Behind the bumper of a small towing robot, two plunger switches sense the ends of its sliding rods. Each switch needs a holder under the nose floor, 600 a year. The floor offers two M5 threads, 32 mm apart across the robot. The switch has an M12 bush 14 mm long with an 18 mm nut; its axis lies 33 mm below the floor, and its body seats 22 mm behind the line of the threads, facing forward. A crossmember ends 18 mm ahead of that line, and the rod comes back to 6 mm behind it. Nothing may hang more than 52 mm below the floor. The holder bears only the plunger's spring, since the rod has its own stop, but it works close to a dusty floor.

Only a plunger's spring pushes on this holder, so its shape follows from access and room. A single bend in 3 mm S235 joins the floor to the switch, and zinc plating protects it from the dirt below.

The upper leg reaches 32 mm forward from the switch's seat. That leaves 7 mm of metal ahead of the screw holes and 8 mm of air to the crossmember. The upright leg has a 12.4 mm hole for the bush and ends 14 mm below its axis, 47 mm under the floor.

The switch's bush then ends 2 mm short of the rod at the end of its stroke. The angle is 50 mm wide, so the two 5.5 mm screw holes keep 6 mm of metal to each edge. It is symmetrical and fits either side.

CAD program (FreeCAD, mm):

```python
"""Bumper switch angle. z is the height above the ground, and the nose points to -x; the rod's axis is at y = 0.
The nose floor's underside is at z = 102, and the line of its threads at x = -519."""

import math
import FreeCAD as App
import Part
from FreeCAD import Vector

ANGLE_T = 3
NOSE_FLOOR_Z = 102
BUMPER_ROD_Z = 69
SWITCH_X, SWITCH_ANGLE_W = -497, 50   # the rear face and the width of a bumper switch's angle
SWITCH_ANGLE_SCREWS = [(SWITCH_X - 22, y) for y in (-16, 16)]
CLEAR = {3: 3.4, 4: 4.5, 5: 5.5, 6: 6.6, 8: 9}
AFT = Vector(1, 0, 0)


def bend(centre, radius):
    """The quarter arc of a bend, from the upright leg to the level one."""
    middle = radius * math.sqrt(0.5)
    return Part.Arc(centre + Vector(radius, 0, 0),
                    centre + Vector(middle, 0, middle),
                    centre + Vector(0, 0, radius)).toShape()


y = -SWITCH_ANGLE_W / 2
bottom, front = BUMPER_ROD_Z - 14, SWITCH_X - 32
inner, outer = ANGLE_T, 2 * ANGLE_T   # the radii of the bend
centre = Vector(SWITCH_X - outer, y, NOSE_FLOOR_Z - outer)

level_leg = Part.makePolygon([
    centre + Vector(0, 0, outer),
    Vector(front, y, NOSE_FLOOR_Z),
    Vector(front, y, NOSE_FLOOR_Z - ANGLE_T),
    centre + Vector(0, 0, inner),
])
upright_leg = Part.makePolygon([
    centre + Vector(inner, 0, 0),
    Vector(SWITCH_X - ANGLE_T, y, bottom),
    Vector(SWITCH_X, y, bottom),
    centre + Vector(outer, 0, 0),
])
section = Part.Face(Part.Wire(level_leg.Edges + [bend(centre, inner)] + upright_leg.Edges + [bend(centre, outer)]))
angle = section.extrude(Vector(0, SWITCH_ANGLE_W, 0))

holes = [Part.makeCylinder(12.4 / 2, ANGLE_T, Vector(SWITCH_X - ANGLE_T, 0, BUMPER_ROD_Z), AFT)]
holes += [Part.makeCylinder(CLEAR[5] / 2, ANGLE_T, Vector(sx, sy, NOSE_FLOOR_Z - ANGLE_T))
          for sx, sy in SWITCH_ANGLE_SCREWS]

result = angle.cut(holes)
Part.show(result)
```
